In a plotter's head, a knife and a pen 25 mm apart each move 8 mm down on a slide; one design must serve both, 400 a year. From the front face and centre of its guide block (20 wide, M3 threads 10 apart in height and 15 across): the tool's axis is 46.5 mm forward, its 12 mm shank is held over 14 mm from 24 to 10 below centre, by an M3 thumb screw from the outer side. A coil with an M4 stud pushes down 10.5 mm forward and 26 above, 7 mm outboard of the tool's plane. A 7 mm spring, pressing up at 12 below, surrounds a 4 mm stop screw 24.5 forward; a fixed ledge lies 32 below. Peak push is 30 N; if the blade catches, the running drive pushes its tip sideways with 150 N, 50 below centre.

The slide joins four axes that must stay parallel, so it is milled from one aluminium block. A plate 22 mm wide and 5.5 mm thick lies on the guide block and leaves 3 mm between neighbouring slides. A 14 × 14 mm arm ends in a 20 mm eye with a 12 mm bore.

A caught blade bends the plate most. Its tip is 45 mm below the lower pair of 3.4 mm screw holes, where the plate is weakest: 150 N × 45 mm over 76.6 mm³ gives 88 MPa, against a yield of about 240.

Two features let one part serve both sides. The top flange has M4 threads 7 mm to either side, and the thumb screw's thread runs right through the eye. The spring sits in a 7.5 mm pocket, 12 mm deep, which guides it around the stop screw. The arm's underside meets the ledge after 8 mm.

The model, in FreeCAD:

```python
"""Tool slide. Pushed down by a voice coil in the outer of its top flange's two threads; its arm ends in the eye for a tool holder.
The guide block's front face lies on x = -58.5, with its centre at y = 0, z = 56; forward is -x and up is +z."""

import FreeCAD as App
import Part
from FreeCAD import Vector

CLEAR = {3: 3.4, 4: 4.5, 5: 5.5, 6: 6.6, 8: 9}
LEAD_IN = 0.5
GUIDE_M9 = dict(w=9, h=6.5, waist=7.4, pitch=20, screw=3, sink=3.5, top=10, gap=2, wide=20, long=28.9, steel=18.9, holes=(10, 15), deep=3)
PLATE_X = (-49.5, -41.5)
TOOL_X = -105
TOOL_PITCH = 25
TOOL_D = 12
Z_BLOCK_Z = 56
Z_SEAT = 1
SLIDE_W, SLIDE_T, ARM_W, ARM_Z, EYE_D, SLIDE_TOP = 22, 5.5, 14, (32, 46), 20, (76, 82)
COIL_X = -69
COIL_PITCH = 39
STOP_X = -83
SPRING_SEAT = (7.5, 12)
SLIDE_X = PLATE_X[0] + Z_SEAT - GUIDE_M9["top"]
UP = Vector(0, 0, 1)
DOWN = Vector(0, 0, -1)
LEFT = Vector(-1, 0, 0)
BACK = Vector(0, 1, 0)
BOTH = (-1, 1)


def block(xs, ys, zs):
    """A box between pairs of coordinates."""
    return Part.makeBox(xs[1] - xs[0], ys[1] - ys[0], zs[1] - zs[0], Vector(xs[0], ys[0], zs[0]))


def about(middle, size):
    return middle - size / 2, middle + size / 2


def studs(points, way, d, length):
    return [Part.makeCylinder(d / 2, length, Vector(*p), way) for p in points]


def drill(shape, points, way, d, depth):
    return shape.cut(studs(points, way, d, depth))


def countersink(shape, points, way, d, hole):
    return shape.cut([Part.makeCone(d / 2, hole / 2, (d - hole) / 2, Vector(*p), way) for p in points])


def block_holes(guide):
    return [(a * guide["holes"][0] / 2, b * guide["holes"][1] / 2) for a in BOTH for b in BOTH]


face = SLIDE_X - SLIDE_T
arm_h = ARM_Z[1] - ARM_Z[0]

arm = block((TOOL_X, face), about(0, ARM_W), ARM_Z)
eye = Part.makeCylinder(EYE_D / 2, arm_h, Vector(TOOL_X, 0, ARM_Z[0]))
foot = block((face, SLIDE_X), about(0, SLIDE_W), ARM_Z)
slide = arm.multiFuse([eye, foot]).removeSplitter()

# upright edges where the arm meets the eye and the plate
corners = [e for e in slide.Edges
           if abs(abs(e.CenterOfMass.y) - ARM_W / 2) < 1e-3
           and abs(e.CenterOfMass.z - sum(ARM_Z) / 2) < 1e-3]
slide = slide.makeFillet(3.3, corners)

plate = block((face, SLIDE_X), about(0, SLIDE_W), (ARM_Z[1], SLIDE_TOP[1]))
flange = block((COIL_X - 8, SLIDE_X), about(0, SLIDE_W), SLIDE_TOP)
slide = slide.multiFuse([plate, flange]).removeSplitter()

slide = drill(slide, [(TOOL_X, 0, ARM_Z[0])], UP, TOOL_D, arm_h)
slide = countersink(slide, [(TOOL_X, 0, ARM_Z[1])], DOWN, TOOL_D + 2 * LEAD_IN, TOOL_D)
slide = drill(slide, [(TOOL_X, -EYE_D / 2 - 1, sum(ARM_Z) / 2)], BACK, 3, EYE_D + 2)
slide = drill(slide, [(STOP_X, 0, ARM_Z[0])], UP, *SPRING_SEAT)
slide = drill(slide, [(STOP_X, 0, ARM_Z[0])], UP, CLEAR[4], arm_h)
slide = drill(slide, [(COIL_X, s * (COIL_PITCH - TOOL_PITCH) / 2, SLIDE_TOP[1]) for s in BOTH], DOWN, 4, SLIDE_TOP[1] - SLIDE_TOP[0])
slide = drill(slide, [(SLIDE_X, y, Z_BLOCK_Z + z) for z, y in block_holes(GUIDE_M9)], LEFT, CLEAR[3], SLIDE_T)

result = slide.removeSplitter()
Part.show(result)
```
